- Driven pulley on the input of a hollow strain wave gear, at the foot of a robot arm.
- Belt: HTD 3M, 9 mm wide. The motor pulley has 60 teeth and flanges, and the drive must run 1:1.
- Gear input: a tube end 42 mm outside and 29 mm inside, with six M3 threads on a 35.5 mm circle. Its end face lies 2.5 mm above the belt's middle plane.
- A cable sleeve, 27.8 mm outside, passes through the middle. It turns only with the arm and must not be touched.
- Runs at up to 6,000 rpm with 2.4 N m at peak, reversing constantly, dry.
- Quantity: 1,000 a year.

A 1:1 drive fixes 60 teeth, so the pitch diameter is 57.3 mm and peak belt pull is 2.4 / 0.0286 = 84 N. The load is small. Running true and lasting against the belt matter more.

I turn the pulley from 7075-T6, drill the round grooves and mill the profile between them. Each tooth tip has a 0.3 mm radius so that it doesn't cut the belt.

The face is 11 mm wide, 1 mm more than the belt on each side. It needs no flanges, since the motor pulley guides the belt. A 42 mm counterbore, 3 mm deep, centres the pulley on the gear's tube, and six 3.4 mm holes take the M3 screws. The rest of the bore is 29 mm, which leaves 0.6 mm all round the sleeve.

The part in CadQuery (millimetres):

```python
"""J1 pulley."""

import math
import cadquery as cq

CLEAR = {2.5: 2.9, 3: 3.4, 4: 4.5, 5: 5.5, 6: 6.6}
bore, ind, ipcd = 29, 42, 35.5
driven, width = 60, 9  # HTD 3M
BELT_PITCH = 3
BELT_LAND = 0.38
GROOVE_D, GROOVE_DEPTH, GROOVE_TIP = 1.8, 1.22, 0.3  # HTD 3M groove, ISO 13050


def pitch_radius(teeth):
    return teeth * BELT_PITCH / (2 * math.pi)


def tip_diameter(teeth):
    return round(2 * (pitch_radius(teeth) - BELT_LAND), 2)


def toothed(teeth):
    """A pulley's outline: round grooves that run out in a radius at each tip."""
    tip = tip_diameter(teeth)
    return (
        cq.Sketch()
        .circle(tip / 2)
        .parray(tip / 2 - GROOVE_DEPTH + GROOVE_D / 2, 0, 360, teeth)
        .circle(GROOVE_D / 2, mode="s")
        .reset()
        .vertices()
        .fillet(GROOVE_TIP)
        .reset()
    )


half = width / 2 + 1
recess = 3
edge = 0.3


def outside_corner(e):
    """The rims of the bore and the upper rim of the recess."""
    at_bore = abs(e.radius() - bore / 2) < 1e-3
    at_recess = abs(e.radius() - ind / 2) < 1e-3
    return at_bore or (at_recess and e.Center().z > half - recess / 2)


# centred on the belt
pulley = (
    cq.Workplane("XY", origin=(0, 0, -half))
    .placeSketch(toothed(driven))
    .extrude(2 * half)
    .faces(">Z")
    .workplane(origin=(0, 0, 0))
    .cboreHole(bore, ind, recess)
)
pulley = pulley.edges("%CIRCLE").filter(outside_corner).chamfer(edge)

# screws
pulley = (
    pulley.faces(">Z")
    .workplane(origin=(0, 0, 0))
    .polarArray(ipcd / 2, 30, 360, 6)
    .hole(CLEAR[3])
)

result = pulley
```
